A travel motor's parking brake has five turning discs between six fixed plates, in oil. The discs turn with the motor's barrel and carry a friction lining on each face. This brief covers the bare disc.

- Barrel: outer teeth, 38, module 4, 20°, 160 mm across the tips, each cut 0.1 mm thin at the pitch circle. Each disc must slide along them without sticking, because the open brake has only 1.5 mm of lift for ten friction faces.
- Linings: flat rings, 164 to 181 mm across and 0.8 mm thick, bonded to both faces.
- Pack: 33 mm high when clamped. The six plates take 2.5 mm each.
- Housing bore round the discs: 184 mm.
- Holding torque 630 N m, shared by the five discs. Clamping force 7.3 kN.
- With the brake open the discs turn at up to 1,900 rpm.
- Oil from -20 to 90 °C.
- 15,000 discs a year.

The pack fixes the thickness: (33 - 6 x 2.5) / 5 = 3.6 mm for each lined disc, less two linings of 0.8 mm, leaves 2 mm.

That is ample for the teeth. Each disc holds 126 N m, which is 126 / 0.076 m / 38 = 44 N a tooth. Spread over a flank of 2 x 7.2 mm this would be about 3 MPa, but the disc's straight flank touches the barrel's curved one only along a line 2 mm long. With 22 N a mm on a curve of 32 mm radius, the pressure there peaks at about 160 MPa (Hertz). Normalised C45 steel yields at about 340 MPa, so it needs no hardening here. A flat part with one thickness, at 15,000 a year, is stamped with all its teeth in one tool.

The tooth spaces are cut wide. Each of their flanks is two straight lines, while the barrel's teeth are curved, so the play is 0.36 mm at the pitch circle and 0.23 mm at the tightest, near the middle of each line. That still lets a disc slide freely and part from its plates when the brake opens.

The outside is 182 mm, which clears the housing by 1 mm a side and backs the whole lining. From the tooth spaces to the rim 10.6 mm of solid ring remains, and the linings lie wholly on it.

The model, in build123d:

```python
"""Brake disc. The steel core; a lining is bonded to each face."""

from collections import namedtuple
from math import acos, cos, degrees, pi, radians, sin, tan
from build123d import *

Gear = namedtuple("Gear", "module teeth shift backlash", defaults=(0, 0.1))
BRAKE_SPLINE = Gear(4, 38)
CORE_T = 2
DISC_R = 91


def polar(r, angle, z=0):
    return (r * cos(radians(angle)), r * sin(radians(angle)), z)


def tip_r(gear):
    return gear.module * (gear.teeth / 2 + gear.shift + 1)


def root_r(gear):
    return gear.module * (gear.teeth / 2 + gear.shift - 1.25)


def flank(gear, inner, outer, shares=(0, 0.2, 0.45, 0.7, 1)):
    """Radius and half angle of a tooth, at places up its involute."""
    pitch, pressure = gear.module * gear.teeth / 2, radians(20)
    base = pitch * cos(pressure)
    half = (gear.module * (pi / 2 + 2 * gear.shift * tan(pressure)) - gear.backlash) / (2 * pitch) + tan(pressure) - pressure
    radii = [inner + (outer - inner) * share for share in shares]
    return [(r, degrees(half - tan(a := acos(min(1, base / r))) + a)) for r in radii]


def tooth_corners(gear, side):
    return [polar(r, 360 * k / gear.teeth + way * a)[:2] for k in range(gear.teeth) for way in (-1, 1) for r, a in side[::-way]]


def toothed_bore(gear, play=0.1, outer=None):
    """Corners of the punch for an inner spline that takes this wheel."""
    side = flank(gear._replace(backlash=-play), spline_bore_r(gear), outer or tip_r(gear) + 0.1 * gear.module)
    return tooth_corners(gear, side[::2] if gear.module < 2 or gear.teeth > 35 else side)


def spline_bore_r(gear):
    return root_r(gear) + 0.45 * gear.module


with BuildPart() as disc:
    with BuildSketch():
        Circle(DISC_R)
        Polygon(*toothed_bore(BRAKE_SPLINE, 0.3), align=None, mode=Mode.SUBTRACT)
    extrude(amount=CORE_T)

result = disc.part
```
